Needed: the stationary half of a tiny 6 V brushed motor that drives a servo's gear train, 100,000 a year. Measured from its front face, it presses by a centring boss into a 2.98 mm bore in a 0.8 mm deck, and it stands in a pocket 8.1 mm wide and 11 mm long that must stop it turning against 1.2 mN m. A control board 0.6 mm thick lies with its top 9.2 mm below the face. It has two 0.8 mm holes 7 mm apart for the motor's terminals, stops against the motor's tail and hangs on its soldered joints, so it cannot carry the motor; glue to the case backs up the press fit. Inside turns a rotor 5.8 mm across on a 0.8 mm shaft, 7.1 mm long over its commutator and core, at up to 21,000 rpm.

At this volume I buy the motor complete, and choose a catalogue form that fits the pocket. A drawn steel can 10 mm across with flats 8 mm apart goes into the pocket with a little clearance, and the flats take the reaction torque without a screw.

The front boss is 3 mm across and 0.6 mm high: 0.02 mm tight in its bore and short of the deck's far side. The can is 9 mm long. A 2 mm boss on the nylon end cap fills the remaining 0.2 mm, so the board stops against the tail, and the soldered tabs help to carry it there.

Two solder tabs, 0.6 × 0.15 mm at 7 mm pitch, pass through the board and stand 0.4 mm out below it. Inside, a room 6.2 mm across leaves 0.2 mm round the rotor, and the shaft runs in 0.82 mm bores at both ends.

The part in build123d (millimetres):

```python
"""Motor. Flat-sided can, closed by a nylon end cap with a boss and two solder tabs; z = 0 is the front face."""

from build123d import *

HEIGHT = 19.8
DECK_UNDER_Z = 11.7
BOARD_Z = 1.9
BOARD_T = 0.6
BOARD_TOP_Z = BOARD_Z + BOARD_T
MOTOR_D, MOTOR_FLATS, MOTOR_L = 10, 8, 9
MOTOR_BOSS_D, MOTOR_BOSS_H, MOTOR_SHAFT_D = 3, 0.6, 0.8
MOTOR_TAIL_D = 2
MOTOR_TAIL_H = DECK_UNDER_Z - MOTOR_L - BOARD_TOP_Z
MOTOR_TAB_PITCH = 7
MOTOR_TAB_W = 0.6
MOTOR_TAB_T = 0.15
MOTOR_ROOM_D, MOTOR_ROOM_Z, MOTOR_BUSH_L, UNIT_PLAY = 6.2, (-7.8, -0.6), 0.8, 0.02
LEG_END_Z = BOARD_Z - 0.4


def plane(z):
    return Plane.XY.offset(z)


def circles(z, radius, *centres):
    with BuildSketch(plane(z)) as holes:
        with Locations(*centres):
            Circle(radius)
    return holes.sketch


with BuildPart() as motor:
    with BuildSketch():
        Circle(MOTOR_D / 2)
        Rectangle(MOTOR_D, MOTOR_FLATS, mode=Mode.INTERSECT)
    extrude(amount=-MOTOR_L)
    fillet(motor.edges().group_by(Axis.Z)[-1], 0.4)
    extrude(circles(0, MOTOR_BOSS_D / 2, (0, 0)), MOTOR_BOSS_H)
    extrude(circles(-MOTOR_L, MOTOR_TAIL_D / 2, (0, 0)), -MOTOR_TAIL_H)
    with BuildSketch(plane(-MOTOR_L)):
        with GridLocations(MOTOR_TAB_PITCH, 0, 2, 1):
            Rectangle(MOTOR_TAB_T, MOTOR_TAB_W)
    extrude(amount=LEG_END_Z - BOARD_TOP_Z - MOTOR_TAIL_H)
    low, high = MOTOR_ROOM_Z  # room for the armature, between its two bushes
    extrude(circles(low, MOTOR_ROOM_D / 2, (0, 0)), high - low, mode=Mode.SUBTRACT)
    extrude(circles(low - MOTOR_BUSH_L, (MOTOR_SHAFT_D + UNIT_PLAY) / 2, (0, 0)), HEIGHT, mode=Mode.SUBTRACT)

result = motor.part
```
